This lid closes a toy car's gearbox and also carries the drive on the chassis. Datum: x rearward from the front axle, y from the middle, z up from the shafts' plane.

- Inside: a 6 × 12 mm motor across at x = 68.55 from y = 0.8; 1 × 12 mm pins at x = 74.4, 80.6, 86.8; gears up to 9.45 mm across, y = ±4.6; a free 2 mm axle at x = 93.
- Case below: 2.1 mm locating holes at (77.5, ±8.8); pilots for 2 × 6 mm screws at (66, -9), (87.2, ±9), 4 mm engaged.
- Chassis: upright 2.6 mm pegs, 3 long, from z = 0 at (54, 0), (77.2, ±15).
- Body: its tail edge rests at z = 8.4, x = 91, with up to 50 N. Wheels stand at y = ±22.5, hubs from ±17.5.
- Power socket: 5.4 mm across, mouth up at x = 60, z = 17.7; a fork of the case, 5.6 mm across, carries it at z = 7.7; a 3.5 mm plug is pulled out with 3 N. Body above: z = 18.9. Two 0.6 mm leads reach it from the motor.
- 100,000 yearly.

The lid is the frame of the drive, so I give it the ribs and keep it a single ABS moulding that needs no slide.

The 50 N from the body must reach the wheels without loading the pegs. A cross wall, 33 mm long and 8.4 high, stands close to the axle and spans both its sleeves. These reach out to y = ±16.8, which leaves a 5.7 mm lever to each wheel: 25 N × 5.7 / 0.785 mm³ = 181 MPa in the steel.

Three blind bosses with crush ribs grip the pegs. Rails run from the rear pair through the cross wall to the sleeves, a rib ties that pair to the gear room, and an arm joins the front one to the socket's tower.

The tower ends at z = 18.8, just under the body. Its 1 mm roof has a 4.0 mm hole that passes the plug but holds the socket back when the plug is pulled. A channel 2 mm wide leads the wires in. Two 2.0 mm dowels locate the lid on the case.

CAD program (CadQuery, mm):

```python
"""Gearbox lid. It is the drive's frame: it sits on the chassis at three bosses, and the shell's tail rests on the wall over the axle's bearings."""

import math
import cadquery as cq

WHEELBASE = 93
AXLE_Z = 8
PEG_D, PEG_L = 2.6, 3.2  # push-fit pegs, and the depth of their holes
TIGHT = 0.2  # what crush ribs are closer than what they grip: twice a moulding's tolerance
RIB_R, RIB_L, RIB_PLAY = 0.25, 2.4, 0.06  # a crush rib, and the play of the faces between the ribs
LEAD_IN = 0.3
TAIL_Z = 16.4
SEAM_X = 91
REAR_HUB_Y = 17.5
END_PLAY = 0.4
REAR_BEARING_D = 2.2
MESHES = [(0.3, 9, 30), (0.4, 9, 22), (0.4, 9, 22), (0.4, 9, 22)]  # module, pinion, wheel
CENTRES = [module * (pinion + wheel) / 2 for module, pinion, wheel in MESHES]
MOTOR_X, *GEAR_X = (WHEELBASE - sum(CENTRES[k:]) for k in range(len(MESHES)))
GEAR_END_Y = 4.6
FIRST_END_Y = -0.3
OUTPUT_HUB_Y = 1.9
PIN_D = 1
PIN_L = 12
MOTOR_D, MOTOR_L, MOTOR_Y = 6, 12, 0.8  # coreless motor 6 x 12
CASE_WALL, TUNNEL_WALL, TUNNEL_R, PINION_ROOM = 1, 0.9, 5, 2.6
SLEEVE_Y = 16.8  # the ends of the rear axle's bearings
FLANGE = [(57, 4.6), (63, 11.4), (91.4, 11.4)]  # x, y
MOUNTS, MOUNT_D = [(54, 0), (77.2, -15), (77.2, 15)], 4.8  # the lid's blind bosses, which sit on pegs of the chassis
RAIL_Y, RAIL_H, RIB_T = 14.6, 4.2, 1.1
SCREWS = [(66, -9), (87.2, -9), (87.2, 9)]
SCREW_D = 2
SCREW_SEAT = 2
LID_PEGS = [(77.5, -8.8), (77.5, 8.8)]
LID_PEG_D = 2
LID_PEG_L = 2.2
LEAD_WAY = 2
SOCKET_D = 5.4
SOCKET_MOUTH = 3.7
SOCKET_Z = 25.7
SOCKET_FLOAT = 0.15
MAST_X = 60


def slope(degrees):
    return math.tan(math.radians(degrees))


def across(points, half=40):
    """A side profile (x, z) drawn right across the car."""
    return cq.Workplane("XZ").polyline(points).close().extrude(half, both=True)


def both_sides(points):
    return [*((x, -y) for x, y in points), *points[::-1]]


def turned(profile):
    """A solid of revolution about Z from corners (r, z)."""
    return cq.Workplane("XZ").polyline(profile).close().revolve(360, (0, 0, 0), (0, 1, 0))


def peg(d, length):
    """A peg on z = 0, with a lead-in at its tip."""
    return turned([(0, 0), (d / 2, 0), (d / 2, length - LEAD_IN), (d / 2 - LEAD_IN, length), (0, length)])


def socket(d, depth, lead_in=LEAD_IN):
    """The hole for a peg or a shaft, from z = 0 upward, with a lead-in at its mouth."""
    return turned([(0, 0), (d / 2 + lead_in, 0), (d / 2, lead_in), (d / 2, depth), (0, depth)])


def crush_rib(length=RIB_L):
    """It ends on z = 0, and its nose points down"""
    return turned([(0, -length), (RIB_R, 0.5 - length), (RIB_R, 0), (0, 0)])


def placed(body, points):
    """Copies of a body at points (x, y)."""
    shape = body.val()
    return cq.Workplane().pushPoints(points).eachpoint(lambda loc: shape.moved(loc))


def ribbed_hole(d, depth, tight=TIGHT, play=RIB_PLAY):
    """A six-sided hole, from z = 0 upward, with three crush ribs at its far end that grip a peg or shaft of d"""
    r = (d - tight) / 2 + RIB_R
    angles = [math.radians(a) for a in (30, 150, 270)]
    ribs = placed(crush_rib().translate((0, 0, depth)), [(r * math.cos(a), r * math.sin(a)) for a in angles])
    return (
        cq.Workplane()
        .polygon(6, (d + play + 2 * depth * slope(0.6)) / math.cos(math.pi / 6))
        .workplane(offset=depth)
        .polygon(6, (d + play) / math.cos(math.pi / 6))
        .loft(ruled=True)
        .union(cq.Workplane(obj=cq.Solid.makeCone(d / 2 + 1.3 * LEAD_IN, d / 2 - 0.7 * LEAD_IN, 2 * LEAD_IN)))
        .cut(ribs)
    )


def barrel(x, d, y0, y1):
    """A cylinder across the car, in the gearbox's parting plane."""
    return cq.Workplane("XZ", origin=(x, y0, 0)).circle(d / 2).extrude(y0 - y1)


def tunnel(roof=0, grow=0):
    """The room for the gears, or the walls round it. Its left part begins at the motor's pinion and its right part at the second gear's, each with a ramp."""
    big, small, side = TUNNEL_R + roof, PINION_ROOM + roof, GEAR_END_Y + END_PLAY / 2 + grow

    def rim(x, r, angle):
        return x - r * math.sin(angle), r * math.cos(angle)

    room = cq.Workplane()
    for front, full, left, right in ((MOTOR_X, GEAR_X[0], -side, FIRST_END_Y + END_PLAY / 2 + grow), (GEAR_X[1], GEAR_X[2], 1 - side, side)):
        ramp = math.asin((big - small) / (full - front))
        width = cq.Workplane(origin=(GEAR_X[1], (left + right) / 2, 0)).rect(50, right - left).extrude(8, taper=1)
        room = room.union(
            cq.Workplane("XZ")
            .moveTo(front - small, 0)
            .threePointArc(rim(front, small, (math.pi / 2 + ramp) / 2), rim(front, small, ramp))
            .lineTo(*rim(full, big, ramp))
            .threePointArc(rim(full, big, ramp / 2), (full, big))
            .lineTo(WHEELBASE, big)
            .threePointArc(rim(WHEELBASE, big, -math.pi / 4), (WHEELBASE + big, 0))
            .close()
            .extrude(10, both=True)
            .intersect(width)
        )
    # Behind the axle the left wall steps in, and takes the output gear's thrust
    wide = 10 + 2 * 8 * slope(1)
    step = (
        cq.Workplane(origin=(WHEELBASE + grow + 5, OUTPUT_HUB_Y - END_PLAY / 2 - grow - 5, 0))
        .rect(10, 10)
        .workplane(offset=8)
        .rect(wide, wide)
        .loft(ruled=True)
    )
    return room.cut(step)


def gearbox_rooms():
    """The rooms and seats in case and lid, about their parting plane z = 0"""
    back = MOTOR_Y + MOTOR_L
    middle = MOTOR_Y + MOTOR_L / 2
    rooms = (
        tunnel()
        .union(barrel(MOTOR_X, MOTOR_D, MOTOR_Y, back + 0.2))  # the motor's cradle, with a crush rib, and openings that clear its pinion and its leads
        .cut(barrel(MOTOR_X, 2 * RIB_R, middle - 0.75, middle + 0.75).translate((0, 0, (MOTOR_D - TIGHT) / 2 + RIB_R)))
        .union(barrel(MOTOR_X, MOTOR_D - 1.6, FIRST_END_Y, back + 1.5))
        .union(barrel(WHEELBASE, REAR_BEARING_D, -REAR_HUB_Y, REAR_HUB_Y))
    )
    for x in GEAR_X:
        rooms = rooms.union(barrel(x, PIN_D, -PIN_L / 2 - 0.1, PIN_L / 2 + 0.1))
    return rooms


def gearbox_half():
    """The outside that case and lid have in common"""
    half = (
        cq.Workplane()
        .polyline(both_sides(FLANGE))
        .close()
        .extrude(CASE_WALL)
        .edges("|Z")
        .edges("not >X")
        .fillet(2)
        .union(tunnel(TUNNEL_WALL, CASE_WALL))
        .union(barrel(MOTOR_X, MOTOR_D + 2 * CASE_WALL, FIRST_END_Y, MOTOR_Y + MOTOR_L + 0.2 + CASE_WALL))
        .union(barrel(WHEELBASE, REAR_BEARING_D + 2 * CASE_WALL, -SLEEVE_Y, SLEEVE_Y))
    )
    for x in GEAR_X:
        half = half.union(barrel(x, PIN_D + 2 * CASE_WALL, -PIN_L / 2 - CASE_WALL, PIN_L / 2 + CASE_WALL))
    return half


def tower(grow=0):
    """The room for the power socket, or with grow the wall round it"""
    r, high = SOCKET_D / 2 + SOCKET_FLOAT + grow, SOCKET_Z + 0.1 - AXLE_Z + grow
    return cq.Workplane(obj=cq.Solid.makeCone(r + high * slope(0.6), r, high, cq.Vector(MAST_X, 0, 0)))


wall_x, top = SEAM_X - RIB_T / 2, TAIL_Z - AXLE_Z
rear_x = MOUNTS[1][0]

deck_l = FLANGE[-1][0] - rear_x
deck = cq.Workplane(origin=(rear_x + deck_l / 2, 0, 0)).rect(deck_l, 2 * SLEEVE_Y).extrude(CASE_WALL)
wall = cq.Workplane(origin=(wall_x, 0, 0)).rect(RIB_T + 0.2, 2 * SLEEVE_Y - 0.4).extrude(top, taper=0.7)

# Rails run from the rear bosses through that wall and over the bearings
rail_l = WHEELBASE - rear_x + 3
front = rear_x + 1
rail_side = across([(front, 0), (front, RAIL_H - 0.4), (wall_x, RAIL_H + 1), (wall_x, top - 1), (WHEELBASE + 1.3, 1.2), (WHEELBASE + 1.3, 0)])
left_rail, right_rail = (
    cq.Workplane(origin=(rear_x + rail_l / 2, y, 0)).rect(rail_l, RIB_T + 0.1).extrude(top, taper=0.7).intersect(rail_side)
    for y in (-RAIL_Y, RAIL_Y)
)

# A rib ties the rear bosses to the tunnel, and an arm the front boss to the tower
rib = cq.Workplane(origin=(rear_x, 0, 0)).rect(RIB_T + 0.1, 2 * MOUNTS[2][1]).extrude(RAIL_H - 0.2, taper=0.7)
arm_l = MAST_X - MOUNTS[0][0]
arm = cq.Workplane(origin=(MOUNTS[0][0] + arm_l / 2, 0, 0)).rect(arm_l, MOUNT_D - 1.6).extrude(RAIL_H - 1.3)
boss = cq.Workplane(obj=cq.Solid.makeCone(MOUNT_D / 2 + 0.05, MOUNT_D / 2, RAIL_H))

mouth = (
    socket(SOCKET_MOUTH + 2 * SOCKET_FLOAT, CASE_WALL, 0.5)
    .rotate((0, 0, 0), (1, 0, 0), 180)
    .translate((MAST_X, 0, SOCKET_Z + 0.1 + CASE_WALL - AXLE_Z))
)

lid = (
    gearbox_half()
    .union(deck)
    .union(wall)
    .union(left_rail)
    .union(right_rail)
    .union(rib)
    .union(arm)
    .union(placed(boss, MOUNTS))
    .union(tower(CASE_WALL))
    .union(barrel(MAST_X, LEAD_WAY + 2 * CASE_WALL, 0, FLANGE[-1][1] - 2))
    .union(cq.Workplane().pushPoints(SCREWS).circle(SCREW_D + 0.3).extrude(SCREW_SEAT))
    .intersect(cq.Workplane().box(300, 100, 50, centered=(True, True, False)))
    .cut(gearbox_rooms())
    .cut(tower())
    .cut(barrel(MAST_X, LEAD_WAY, 0, FLANGE[-1][1]))
    .cut(mouth)
    .cut(placed(ribbed_hole(PEG_D, PEG_L), MOUNTS))
    .cut(cq.Workplane().pushPoints(SCREWS).circle(SCREW_D / 2 + 0.15).extrude(SCREW_SEAT))
    .union(placed(peg(LID_PEG_D, LID_PEG_L).rotate((0, 0, 0), (1, 0, 0), 180), LID_PEGS))
)

result = lid
```
